A small servo gearmotor drives a ball screw by a toothed belt. Please design the piece that holds the gearmotor and lets the fitter tension the belt.

With the gearbox's axis as datum and y along the belt: the gearbox is 60 mm round, with a 40 mm pilot and four M5 threads on a 52 mm circle. It hangs below through an opening 61 mm wide in a thick steel drive plate. Ledges on both sides of the opening reach out to x = ±41.7 and carry our piece. The pulley's underside is 16 mm above the ledges. The belt pulls with 680 N, and the axis must move 3 mm either way along y. The unit weighs 2.3 kg. One per machine, twelve machines a year.

Tensioning calls for a plate that slides on the ledges and is then clamped. I mill it from C45 bar, 83 x 60 mm and 12 mm thick, which leaves 4 mm under the pulley.

A 40 mm bore takes the gearbox's pilot. The four M5 screws into the gearbox are counterbored 5.5 mm deep, so their heads stay clear of the pulley.

Four slots for M5 lie at x = ±36, y = ±17, in the middle of the ledges, and give the 3 mm either way. Only friction holds the plate against the belt: four class 12.9 screws at about 9.6 kN each, with a friction of 0.1, hold 3.8 kN against 680 N. The plate needs no set screw for that.

The part in FreeCAD (millimetres):

```python
"""Motor plate."""

import FreeCAD as App
import Part
from FreeCAD import Vector
from math import cos, radians, sin

Z = Vector(0, 0, 1)
SIDES = (1, -1)


def corners(a, b):
    return [(s * a, t * b) for s in SIDES for t in SIDES]


def circle_of(pcd, count, z):
    start = 180 / count
    return [Vector(pcd / 2 * cos(radians(start + 360 * k / count)), pcd / 2 * sin(radians(start + 360 * k / count)), z) for k in range(count)]


CLEARANCE = {3: 3.4, 4: 4.5, 5: 5.5, 6: 6.6, 8: 9, 10: 11, 12: 13.5}
COUNTERBORE = {3: 6.5, 4: 8, 5: 10, 6: 11, 8: 15, 10: 18, 12: 20}
PLATE_FLOOR = 12
FORCE_GEARBOX = dict(pilot=40, pcd=52, plate=(41.5, 30), slots=corners(36, 17))
TAKE_UP = 3


def counterbored(shape, size, points, way, depth):
    for p in points:
        shape = shape.cut(Part.makeCylinder(CLEARANCE[size] / 2, depth, p, way))
        shape = shape.cut(Part.makeCylinder(COUNTERBORE[size] / 2, size + 0.5, p, way))
    return shape


def slotted(width, start, end, z):
    """A slot between two centres in (x, y) and between the heights."""
    start, end = Vector(*start, z[0]), Vector(*end, z[0])
    along = (end - start).normalize() * (width / 2)
    side = Vector(-along.y, along.x, 0)
    edges = [
        Part.LineSegment(start - side, end - side),
        Part.Arc(end - side, end + along, end + side),
        Part.LineSegment(end + side, start + side),
        Part.Arc(start + side, start - along, start - side),
    ]
    wire = Part.Wire([e.toShape() for e in edges])
    return Part.Face(wire).extrude(Z * (z[1] - z[0]))


def motor_plate(gearbox):
    x, y = gearbox["plate"]
    plate = Part.makeBox(2 * x, 2 * y, PLATE_FLOOR, Vector(-x, -y, 0))
    upright = [e for e in plate.Edges if e.BoundBox.ZLength > PLATE_FLOOR / 2]
    plate = plate.makeFillet(5, upright)
    plate = plate.cut(Part.makeCylinder(gearbox["pilot"] / 2, PLATE_FLOOR))
    for x, y in gearbox["slots"]:
        plate = plate.cut(slotted(CLEARANCE[5], (x, y - TAKE_UP), (x, y + TAKE_UP), (0, PLATE_FLOOR)))
    return counterbored(plate, 5, circle_of(gearbox["pcd"], 4, PLATE_FLOOR), -Z, PLATE_FLOOR)


result = motor_plate(FORCE_GEARBOX)
Part.show(result)
```
